- Couples a floor scrubber's flat disc brush to its gearmotor. Cleaners pull the brush off downward by hand and push a new one on.
- Datum: the brush's top face; heights upward.
- Motor shaft: 11.97 mm, pointing down to −6, with a flat 5 mm from its axis up to 19.
- Brush: its top is a steel plate 60 mm across, with a 12.3 mm centre hole and two 5.3 mm holes on a 42 mm circle, all 7 mm deep. It weighs 0.28 kg.
- Deck's underside at 22; screw heads on a 58 mm circle hang down to 19.
- Torque: 4 N m, 8 N m at a jam, 160 rpm.
- Under water and detergent. 800 a year.

Torque and holding are separate jobs here. Two 5 mm dowel pegs pressed through the disc enter the brush's holes and drive it: at 8 N m each takes 8/0.042 = 190 N, or 10 MPa in shear. Two 10 × 3 mm magnets in pockets in the underside, at right angles to the pegs, hold the steel plate. The brush comes off with a pull.

The hub is turned from 303 stainless: a disc 60 × 8 mm that matches the plate, and a 28 mm boss up to 19 mm. The boss stops 3 mm under the deck and stays inside the ring of screw heads.

The bore is 12 mm, a slip fit on the shaft, whose end goes on through to centre the brush. An M5 set screw on the shaft's flat sits in the middle of the boss, where a key reaches it from the side between disc and deck. This one screw carries the whole torque, so a jam is to be tested.

CAD program (build123d, mm):

```python
"""Brush hub."""

from build123d import *

BASE = (Align.CENTER, Align.CENTER, Align.MIN)
LEAD_IN = 0.5
BRUSH_SHAFT = 12
BRUSH_HUB, BRUSH_BOSS, BRUSH_PEGS, BRUSH_SET_Z = (60, 8), (28, 19), 42, 13.5


def at(point, way=(0, 0, 1), x=None):
    """A place at that point whose z looks that way."""
    return Plane(point, x_dir=x, z_dir=way).location if x else Plane(point, z_dir=way).location


def ring_of(count, circle, first=0, z=0):
    """Places on a bolt circle."""
    return [Rot(0, 0, first + 360 * k / count) * Pos(circle / 2, 0, z) for k in range(count)]


MAGNET = (10, 3)
PEG_HOLE = 4.98


def turned(*corners, broken=()):
    """Revolves a half section about z; the corners whose numbers are listed get a lead-in."""
    points = [Vector(d / 2, z) for d, z in corners]
    with BuildPart() as part:
        with BuildSketch(Plane.XZ) as section:
            Polygon(*points, align=None)
            if broken:
                chamfer([v for v in section.vertices() if any((Vector(v) - points[k]).length < 1e-6 for k in broken)], LEAD_IN)
        revolve(axis=Axis.Z)
    return part.part


(disc, thick), (boss, high) = BRUSH_HUB, BRUSH_BOSS
blank = turned((BRUSH_SHAFT, 0), (disc, 0), (disc, thick), (boss, thick), (boss, high), (BRUSH_SHAFT, high), broken=(1, 2, 4, 5))
with BuildPart() as part:
    add(blank)
    with Locations(ring_of(2, BRUSH_PEGS)):
        Cylinder(MAGNET[0] / 2 + 0.05, MAGNET[1], align=BASE, mode=Mode.SUBTRACT)
    with Locations(ring_of(2, BRUSH_PEGS, 90)):
        Cylinder(PEG_HOLE / 2, thick, align=BASE, mode=Mode.SUBTRACT)
    with Locations(at((0, 0, BRUSH_SET_Z), (1, 0, 0))):
        Cylinder(2.5, boss, align=BASE, mode=Mode.SUBTRACT)

result = part.part
```
